- A bracket on one side of a box beam. It steadies an upright plate on the beam against leaning, and leads a hydraulic hose past.
- Seen along the beam, y is measured from its middle and z from the arm pivots' height.
- Beam: y ±40, z −44 to 76, corners rounded to 12 mm.
- Upright plate: y ±10, from the beam's top to z 147 or higher. It is already welded to the beam when the bracket is fitted.
- Hose: 10 mm outside, along the beam at y 80, z 57. Its crimped end, 16 mm across, must pass through first, and the hose must not chafe afterwards.
- The same piece must serve the left and the right side.
- 120 a year.

To steady the upright, the bracket has to hold both it and the beam. A flat plate across the beam does this: it meets the upright from z 86 to 125, lies over the beam's top and runs down its whole side to z −44. It is laser-cut from 16 mm S355 and welded along these edges. Being flat, it turns over to fit the other side.

The edge beside the beam stands 0.2 mm off, and its inner corner clears the beam's rounding. The corner at the upright's foot, at y 10, z 76, is bevelled by 10 mm at 45 degrees: a square one would land on the upright's weld, and the piece would not drop into place. The outside reaches to y 102 and slopes up to the top edge.

The hose hole is 18 mm, which passes the crimped end and then takes a rubber grommet. It leaves 13 mm of plate outside it. A second hole of the same size lies 73 mm lower.

CAD program (CadQuery, mm):

```python
"""Half collar, drawn flat: X is the brief's y and Y its z, from the same zero; the thickness runs along Z. The spine is the upright plate."""

import cadquery as cq

HOSE_HOLE = 18
BEAM_W = 80
BEAM_H = 120
BEAM_R = 12
BEAM_Z = 16
BEAM_TOP, BEAM_FOOT = BEAM_Z + BEAM_H / 2, BEAM_Z - BEAM_H / 2
SPINE_T = 20
COLLAR_T = 16
COLLAR_HALF = 102
COLLAR_TOP = 125
WELD_BEVEL = 10  # clears the weld at the spine's foot
COLLAR_HOLES = [(80, 57), (80, -16)]


def collar_side(top):
    """Half of a collar that straddles a beam, from beside the spine round to the beam's top."""
    flank_y = BEAM_W / 2 + 0.2
    return [(SPINE_T / 2 + 10, top, 30), (COLLAR_HALF, BEAM_TOP + 4, 15), (COLLAR_HALF, BEAM_FOOT, 6), (flank_y, BEAM_FOOT), (flank_y, BEAM_TOP, BEAM_R - 2)]


corners = [(SPINE_T / 2, COLLAR_TOP), *collar_side(COLLAR_TOP), (SPINE_T / 2 + WELD_BEVEL, BEAM_TOP), (SPINE_T / 2, BEAM_TOP + WELD_BEVEL)]

result = cq.Workplane("XY").polyline([c[:2] for c in corners]).close().extrude(COLLAR_T)

for x, y, radius in [c for c in corners if len(c) == 3]:
    result = result.edges(cq.selectors.NearestToPointSelector((x, y, COLLAR_T / 2))).fillet(radius)

result = result.faces(">Z").workplane(origin=(0, 0, 0)).pushPoints(COLLAR_HOLES).hole(HOSE_HOLE)
```
